- Function: hold the top edge of a removable sheet-steel side door on a vehicle. The door weighs about 8 kg and comes off for service.
- Datum: the door's middle, and the vertical outer face of the frame beam behind it.
- The door's top flange lies level, its underside 29.7 mm above the beam's lower edge, and reaches to 1 mm from the beam. It has 5.5 mm holes at -480, 0 and +480 mm, 12.7 mm out from the beam.
- The door's side flanges hang at ±588 mm and come within 11 mm of the beam.
- The screws go in from above, many times over the vehicle's life.
- Needed: 40 a year.

Since the door comes off repeatedly, the threads matter more than the load. A flat bar of S355, 25.4 x 12.7 mm, gives each M5x10 screw about 8 mm of engaged thread, 1.6 diameters. A bent sheet rail would need inserts for that.

The 25.4 mm side lies level, so the holes at its middle fall 12.7 mm from the beam, under those in the door. The flange rests on the bar's top face, and the bar's back is welded to the beam. The weld runs along the bar's underside and ends only, as a bead on top would hold the flange up.

It is sawn to 1120 mm. That carries the outer screws with 80 mm to spare and stays 28 mm clear of the door's side flanges. The three holes are tapped through after welding, in a jig, so that heat doesn't move them off the door's pattern.

CAD program (FreeCAD, mm):

```python
"""Door rail, x along the door and z up. The origin is the bar's middle: 12.7 out from the beam's face and 6.35 below the underside of the door's flange."""

import FreeCAD as App
import Part
from FreeCAD import Vector

DOOR_SCREWS = (-480, 0, 480)
DOOR_RAIL = (1120, 25.4, 12.7)
DOOR_RAIL_TAPS = [Part.makeCylinder(5 / 2, DOOR_RAIL[2], Vector(x, 0, -DOOR_RAIL[2] / 2)) for x in DOOR_SCREWS]

p = Part.makeBox(*DOOR_RAIL, Vector(*DOOR_RAIL) * -0.5)
p = p.cut(DOOR_RAIL_TAPS)

result = p
Part.show(result)
```
